Please design the outer half of a toy robot's left shin. It joins the foot to a rigid knee and closes against an inner half. The datum is the ankle's axis and the seam between the halves.

Foot: it swings about 11 degrees each way. Its ankle face is 23 mm outboard of the seam, and a 3 mm steel pin stands out to 26.5 mm. Standing on one leg puts 10 N on the pin, shared with the inner half.

Thigh: its tongue comes down into the shin, 28 to 30 mm wide at its root, with its outer cheek 7 mm outboard. The cheek has two round notches, 5.75 mm across, 60 mm above the axis, at 25.6 mm ahead and 2.5 mm behind.

A blue disc, 14 mm across and 1.2 mm thick, decorates the ankle 3 mm behind and 4 mm above the axis. A link and two wires run down inside. 100,000 a year.

The shin is a shell because link, wires and the top of the foot all move inside it. I mould it in white ABS, 1.5 mm thick, open toward the seam and at the bottom.

At the ankle, a 7 mm boss ends 0.2 mm from the foot's face. The pin enters it by about 3 mm, so 5 N gives some 0.6 MPa on the bore. Beyond the pin the hole narrows, and the pin can't work its way out.

Four screw posts face the inner half. The upper two pass through the notches in the thigh's cheek, so the same screws that close the shin also lock the knee. The top edge is cut back 7.15 mm from the seam for the tongue.

A raised boss of 24 mm covers the ankle and holds the blue disc in a 14.1 mm recess. A dimple under the disc clears its gate. The band round the ankle is a rib of the shell, 1.2 mm proud.

CAD program (CadQuery, mm):

```python
"""Left outer shin. x points outboard, y to the back and z up; the seam lies at x = 46, and the ankle's axis at y = 13, z = 41.8."""

import math
import cadquery as cq

WALL = 1.5
DRAFT = 1.0  # degrees
CURVE = -1  # in an outline, in place of a radius: the corner only steers a curve
STRIDE = 3
HIP_Y, HIP_Z, ANKLE_Z = 13, 162, 42
THIGH_X, SHIN_X, FOOT_X = 42, 46, 47.5  # where each pair of shells parts
TONGUE = [(-14.5, 93.5), (15, 93.5), (13.5, 112), (13.5, 133), (-14.5, 133)]
TONGUE_HALF = 11
SHIN = [(32, -16.5, 43, 29.5, (0.6, 0.64), 0), (56, -17, 39, 26.5, (0.6, 0.64), 0), (80, -18, 30, 22.5, (0.6, 0.64), 0),
        (102, -18.5, 22, 19.5, (0.66, 0.66), 0), (109, -18.3, 19.5, 17.5, (0.68, 0.68), 0.02)]
SHIN_EDGE = [(-30, 49.4), (-5, 49.8, CURVE), (3, 37), (24, 37), (34, 48, CURVE), (50, 51), (50, 120), (-30, 120)]
KNEE_PAD = [(-14, 87), (-22.3, 88.5, 1), (-22.3, 104, 3), (-20.5, 114, 1), (-16.8, 114.5), (-16.8, 108), (-14, 106)]
CALF = [(16, 55), (48, 55), (36, 93), (16, 92, CURVE)]
DISC_Y, DISC_D = 16, 24
DISC_Z, DISC_TOP, CAP_D, CAP_DEPTH = 46, 33.5, 14, 1.2
STRAP = [(-30, 49), (-6, 48, CURVE), (7, 41), (25, 41), (34, 49.6, CURVE), (50, 51.6), (50, 59.5), (34, 56, CURVE), (24, 48), (8, 49), (-6, 56.5, CURVE), (-30, 58)]
STRAP_RISE = 1.2
ANKLE_FACE = 21.5
PILOT_D, POST_D, SPIGOT_D = 2.1, 5.4, 4.2
BOSS_DRAFT = 0.7
LEAST_DRAFT = 0.55
VESTIGE = 0.5  # the most that a trimmed gate stands proud
GLUE_PLAY = 0.1
PIN_D = 3
RUN = 0.2
PINS = {"Ankle pin": (PIN_D, 50)}
LEAD_IN = 0.3  # at the mouths of bores
SHIN_SCREWS = [(-12.6, 102), (15.5, 102), (-11.8, 59), (30, 61)]
LEG = (HIP_Z - ANKLE_Z) / math.cos(math.radians(STRIDE))
LEG_ANKLE = (HIP_Y, HIP_Z - LEG)
PULL = cq.Vector(1, 0, 0)


def slope(degrees):
    return math.tan(math.radians(degrees))


def at(u, v, w=0):
    """u and v run along y and z; w runs out of the parting plane along the pull."""
    return cq.Vector(SHIN_X + w, u, v)


def oblong(u0, u1, v0, v1):
    return [(u0, v0), (u1, v0), (u1, v1), (u0, v1)]


def inset(outline, by):
    """The outline moved inward all round; corner radii follow."""
    corners = [cq.Vector(*p[:2]) for p in outline]
    sense = math.copysign(1, sum(a.cross(b).z for a, b in zip(corners, corners[1:] + corners[:1])))
    moved = []
    for i, here in enumerate(corners):
        come, go = (here - corners[i - 1]).normalized(), (corners[(i + 1) % len(corners)] - here).normalized()
        there = here + cq.Vector(-come.y - go.y, come.x + go.x) * (sense * by / (1 + come.dot(go)))
        radius = outline[i][2] if len(outline[i]) > 2 else 0
        moved.append((there.x, there.y, max(radius - by * math.copysign(1, sense * come.cross(go).z), 0.15) if radius > 0 else radius))
    return moved


def contour(outline, w):
    """A closed wire at height w through corners (u, v, radius)."""
    corners, radii = [at(u, v, w) for u, v, _ in outline], [p[2] for p in outline]
    turns = []
    for i, (here, radius) in enumerate(zip(corners, radii)):
        j = (i + 1) % len(corners)
        if radius == CURVE:
            a, b = ((here + corners[k]) * 0.5 if radii[k] == CURVE else corners[k] for k in (i - 1, j))
            turns.append((a, cq.Edge.makeBezier([a, here, b]), b))
        elif radius:
            back, on = (corners[i - 1] - here).normalized(), (corners[j] - here).normalized()
            half = back.getAngle(on) / 2
            a, b = here + back * (radius / math.tan(half)), here + on * (radius / math.tan(half))
            middle = here + (back + on).normalized() * (radius / math.sin(half) - radius)
            turns.append((a, cq.Edge.makeThreePointArc(a, middle, b), b))
        else:
            turns.append((here, None, here))
    edges = []
    for (_, bend, end), (start, _, _) in zip(turns, turns[1:] + turns[:1]):
        if bend is not None:
            edges.append(bend)
        if (end - start).Length > 1e-6:
            edges.append(cq.Edge.makeLine(end, start))
    return cq.Wire.assembleEdges(edges)


def smoothed(rows, count):
    """Rows at even steps, on curves that pass through the given ones and never overshoot them."""
    steps = [math.hypot(b[0] - a[0], max(abs(q - p) for p, q in zip(a[1:4], b[1:4]))) for a, b in zip(rows, rows[1:])]
    rates = [[(q - p) / h for p, q in zip(a, b)] for a, b, h in zip(rows, rows[1:], steps)]
    slopes = [rates[0], *([2 * p * q / (p + q) if p * q > 0 else 0 for p, q in zip(a, b)] for a, b in zip(rates, rates[1:])), rates[-1]]
    out = []
    for i in range(count):
        s, k = i * sum(steps) / (count - 1), 0
        while k < len(steps) - 1 and s > steps[k]:
            s, k = s - steps[k], k + 1
        t, h = s / steps[k], steps[k]
        out.append([(1 + 2 * t) * (1 - t) ** 2 * a + t * (1 - t) ** 2 * h * p + t * t * (3 - 2 * t) * b + t * t * (t - 1) * h * q
                    for a, b, p, q in zip(rows[k], rows[k + 1], slopes[k], slopes[k + 1])])
    return out


def pad(outline, w0, w1, draft=DRAFT, true_at=None):
    """A prism that narrows along the pull (widens, if draft is negative); the outline holds at w0, or at true_at."""
    level = w0 if true_at is None else true_at
    return cq.Workplane(obj=cq.Solid.makeLoft([contour(inset(outline, (w - level) * slope(draft)), w) for w in (w0, w1)], True))


def peg(spot, diameter, w0, w1, draft=0):
    """A round pin or hole, of this diameter at w0."""
    near, height = diameter / 2, w1 - w0
    if draft:
        return cq.Workplane(obj=cq.Solid.makeCone(near, near - height * slope(draft), height, at(*spot, w0), PULL))
    return cq.Workplane(obj=cq.Solid.makeCylinder(near, height, at(*spot, w0), PULL))


def depth(solid, spot):
    """How far the solid reaches along the pull at that spot."""
    line = cq.Edge.makeLine(at(*spot), at(*spot, 70))
    return max(vertex.X for vertex in line.intersect(solid.val()).Vertices()) - SHIN_X


def hull(wall=0):
    """A smooth half body through the rows (v, u0, u1, depth, fullness, fall) of the shin; with wall, the room inside it or, if negative, a larger body."""
    rows = smoothed([[*r[:4], *r[4], r[5], (r[1] + r[2]) / 2] for r in SHIN], 2 * len(SHIN) + 1)
    near = [(rows[max(k - 1, 0)], rows[min(k + 1, len(rows) - 1)]) for k in range(len(rows))]
    moved = []
    for row, (a, b) in zip(rows, near):
        steep = [min(math.hypot(1, (b[i] - a[i]) / (b[0] - a[0])), 3.2) for i in (1, 2, 3)]
        moved.append([row[0], row[1] + wall * steep[0], row[2] - wall * steep[1], row[3] - wall * steep[2], *row[4:], max(steep[:2])])
    if wall > 0:
        for way, closed in ((1, False), (-1, True)):  # open at the ankle, closed at the knee
            moved = moved[::way]
            limit = moved[0][0] + way * (wall if closed else -0.8)
            inside = [r for r in moved[1:] if (r[0] - limit) * way > 0.3 * abs(moved[1][0] - moved[0][0])]
            a, b = moved[-len(inside) - 1], inside[0]
            moved = ([[p + (q - p) * (limit - a[0]) / (b[0] - a[0]) for p, q in zip(a, b)]] + inside)[::way]
    under, sections = 2 if wall > 0 else 1, []
    for v, u0, u1, deep, full0, full1, fall, crest, steep in moved:
        quarters = []
        for rim, full in ((u0, full0), (u1, full1)):
            rise = full * (deep + under)
            lean = math.copysign(rise * slope(1.3 * DRAFT) * steep, crest - rim)
            points = [(rim, -under), (rim + lean, rise - under), (crest + (rim - crest) * full, deep), (crest, deep)]
            quarters.append([at(u, v - fall * w, w) for u, w in points])
        sections.append(cq.Wire.assembleEdges([cq.Edge.makeBezier(quarters[0]), cq.Edge.makeBezier(quarters[1][::-1]),
                                               cq.Edge.makeLine(quarters[1][0], quarters[0][0])]))
    level = -1 if wall > 0 else 0
    below = cq.Workplane(origin=(SHIN_X + level - 50, 0, 0)).box(100, 800, 800)
    return cq.Workplane(obj=cq.Solid.makeLoft(sections)).cut(below)


disc = (DISC_Y, DISC_Z)
face = ANKLE_FACE + RUN + FOOT_X - SHIN_X
tongue = TONGUE_HALF + 0.15 - (SHIN_X - THIGH_X)
floor = DISC_TOP - CAP_DEPTH - 1.2

calf = hull(-0.7).intersect(pad(CALF, -3, 40, true_at=0))
skin = hull().union(calf).union(pad(KNEE_PAD, 0, 5.5, 3)).intersect(pad(SHIN_EDGE, -3, 40, true_at=0))
strap = hull(-STRAP_RISE).intersect(pad(STRAP, -3, 40, true_at=0))  # the ankle's band is a rib of the shell
boss = cq.Workplane(obj=cq.Solid.makeCone(DISC_D / 2 + 0.2, DISC_D / 2, DISC_TOP - 20, at(*disc, 20), PULL)).faces(">X").edges().fillet(2)
part = skin.union(strap).union(boss)

# flutes in the calf
core = hull(-0.1)
for u, v in ((29, 70), (27, 74.5), (25, 79)):
    part = part.cut(pad(oblong(u, 45, v, v + 1.6), -1, 30, -DRAFT, 0).cut(core))

# the room inside the shell, around the bosses of the ankle and the screws
room = (
    hull(WALL)
    .union(pad(oblong(-20.4, -12, 91, 104), -1, 3.6, 3))
    .union(peg(disc, DISC_D - 3, 15, floor, DRAFT))
    .union(pad(oblong(0, 32, 20, SHIN[0][0] + 1), 10, 27))
)
hollow = room.cut(peg(LEG_ANKLE, 7, face, 40, -BOSS_DRAFT))
for spot in SHIN_SCREWS:
    hollow = hollow.cut(peg(spot, POST_D, -3, 70, -BOSS_DRAFT))
part = part.cut(hollow)

# spigots, and the cored holes that tapping screws cut their threads in
for spot in SHIN_SCREWS:
    part = part.union(peg(spot, SPIGOT_D, -0.9, 0))
for spot in SHIN_SCREWS:
    part = part.cut(peg(spot, PILOT_D, -1, -1 + min(depth(room, spot) + 0.7, 21), LEAST_DRAFT))

# for the thigh's tongue
part = part.cut(pad(oblong(TONGUE[0][0] - 0.3, TONGUE[2][0] + 0.7, 106.5, 120), -1, tongue, true_at=0))

# the ankle pin's bore, with the chamfer at its mouth
part = (
    part.cut(peg(LEG_ANKLE, PIN_D + 0.05, face - 1, PINS["Ankle pin"][1] / 2 + face - ANKLE_FACE))
    .cut(peg(LEG_ANKLE, PIN_D + 2 * LEAD_IN + 0.2, face - 0.1, face + LEAD_IN + 0.1, 45))
    .cut(peg(LEG_ANKLE, PIN_D - 0.5, face, floor, DRAFT))
)

part = part.cut(peg(disc, CAP_D + GLUE_PLAY, DISC_TOP - CAP_DEPTH, DISC_TOP + 1))
part = part.cut(peg(disc, 2, DISC_TOP - CAP_DEPTH - VESTIGE, DISC_TOP, -30))  # a dimple clears the cap's gate

result = part
```
